This pin carries the front of a 750 kg loaded robot on its rocking castor beam.

Measure from the front face of the front lug, going rearward. The two lugs lie at 0 to 10 and 56.6 to 66.6 mm, with 25 mm bores reamed in line and chamfered 0.5 mm at both ends, which clears a radius under a head. The beam turns between them on two dry bushes of 25 mm bore, their centres 12.5 mm either side of the middle. The lugs are welded plates, so the rear face may come out up to 3 mm further back; shim rings of 25 × 35 mm are available to take up what is left.

In front, a 3 mm guard sheet leaves an opening 38 mm wide round the pin. The scanner on its bridge stands 4.7 mm ahead of the front lug; it goes in after the pin, and comes off before it. Behind the rear lug there are 10 mm of free room. The pin goes in from the front and must come out again for service. Load 4 kN, which the trailing castors bring in 20 mm behind the beam's middle, or as far in front of it in reverse; rocking 3.2° each way. 300 a year.

Strength is easily had: with the load 20 mm off the middle, one lug takes 4 × 48.3 / 56.6 = 3.4 kN. At 15.8 mm from the nearer bush's centre, that bends a 25 mm pin with 54 N m, or 35 MPa. What matters is a hard, smooth surface for the dry bushes, so it is 42CrMo4, turned, induction-hardened and ground to 24.97 mm.

A head of 34 × 3 mm stops it at the front lug. It passes the 38 mm opening with 2 mm all round and is no thicker than the guard.

At the rear a circlip holds it, so it comes out without force. The groove begins 69.9 mm from the head, 3.3 mm beyond the nominal lugs. On a true frame two 1.5 mm shims take up all but 0.3 mm of that; on a thick one they are thinner or left out. The tip ends 7.7 mm behind the lug, inside the 10 mm allowed.

The shoulder has a 0.5 mm radius against cracking in hardening, and the tip a 0.8 mm chamfer.

CAD program (CadQuery, mm):

```python
"""Cross pin."""

import cadquery as cq

ROOT_R = 0.5  # at the shoulders of hardened pins
PLATE_PLAY = 0.3
PLATE_T = 10
BOSS_LENGTH = 40
ROCKER_PIN_D, ROCKER_PIN_HEAD = 24.97, (34, 3)
ROCKER_GROOVE = 23.9  # DIN 471, 25 mm
SHIM, CLIP_SHIMS = (35, 25, 1.5), 2  # outside, bore, thickness on a true frame
BUSH_WALL = 1.5
LUG_REACH = BOSS_LENGTH / 2 + BUSH_WALL + PLATE_PLAY + SHIM[2]
PIN_TAIL = 3.4
PIN_CHAMFER = 0.8
GROOVE_W = 1.3

CROSS_PIN_SPAN = 2 * (LUG_REACH + PLATE_T)  # from the head to the shims
CROSS_PIN_GRIP = CROSS_PIN_SPAN + CLIP_SHIMS * SHIM[2] + PLATE_PLAY

head = cq.Workplane("XY").circle(ROCKER_PIN_HEAD[0] / 2).extrude(-ROCKER_PIN_HEAD[1])
shank = cq.Workplane("XY").circle(ROCKER_PIN_D / 2).extrude(CROSS_PIN_GRIP + PIN_TAIL + 1)
groove = (
    cq.Workplane("XY")
    .workplane(offset=CROSS_PIN_GRIP)
    .circle(ROCKER_PIN_D)
    .circle(ROCKER_GROOVE / 2)
    .extrude(GROOVE_W)
)

root = ROCKER_PIN_D / 2 + ROOT_R
result = (
    head.union(shank)
    .edges(cq.selectors.BoxSelector((-root, -root, -0.1), (root, root, 0.1), boundingbox=True))
    .fillet(ROOT_R)
    .faces(">Z")
    .edges()
    .chamfer(PIN_CHAMFER)
    .cut(groove)
)
```
